A floor robot's dirt bins are lifted out every day, and each time their air ports must seal again by the bin's weight alone. This seal sits in a 38 mm hole in a steel deck 4 mm thick. From above comes the bin's spigot, 27.4 mm in diameter and 3 mm long, under a bin floor that stands on feet 6 mm above the deck; from below comes a 32 mm pipe that ends 3 mm above the deck's top. A catch basin with a 2.5 mm floor lies on the deck and has a 45.2 mm hole round the seal, which must not leak either. Suction is 15 kPa, and it is wet. Make 6,000 a year.

Four joints meet here, so I let one ring of EPDM rubber make them all by squeeze, with no clamp and no glue. EPDM stands water and cleaning agents.

Its body is 38.8 mm across in the 38 mm deck hole, with a taper below it for pushing in. Above the deck a 46 mm collar fills the basin's 45.2 mm hole and keeps spilt water out. From below, the 32 mm pipe enters a 31.2 mm bore and stops against an inner shelf 3 mm above the deck.

On that shelf stands the lip for the bin: 26.2 mm bore for a 27.4 mm spigot. Its mouth opens to 28.4 mm at the top, so a bin set down slightly askew finds its way in. The ring ends level with the bin's floor, at 6 mm, and the bin's feet carry the weight.

The section is a plain turned shape, so it is pressed in a simple mould.

The model, in CadQuery:

```python
"""Port seat. It grips a bin's spigot from above and a duct or blower from below; z = 0 is the upper deck's top."""

import cadquery as cq

DECK_Z = 332
FRAME_T = 4
DECK_TOP = DECK_Z + FRAME_T
BIN_Z = 342
SQUEEZE = 0.4
DUCT_D = 32
DUCT_Z = (128, 339)

top, shelf, grip, duct = BIN_Z - DECK_TOP, DUCT_Z[1] - DECK_TOP, 19 + SQUEEZE, DUCT_D / 2 - SQUEEZE
seat = (
    cq.Workplane("XZ")
    .polyline([(duct + 1, -8), (18.2, -8), (grip, -FRAME_T), (grip, 0), (23, 0), (22.8, top), (14.2, top), (13.1, top - 1.5), (13.1, shelf), (duct, shelf), (duct, -6)])
    .close()
    .revolve(360, (0, 0, 0), (0, 1, 0))
)

result = seat
```
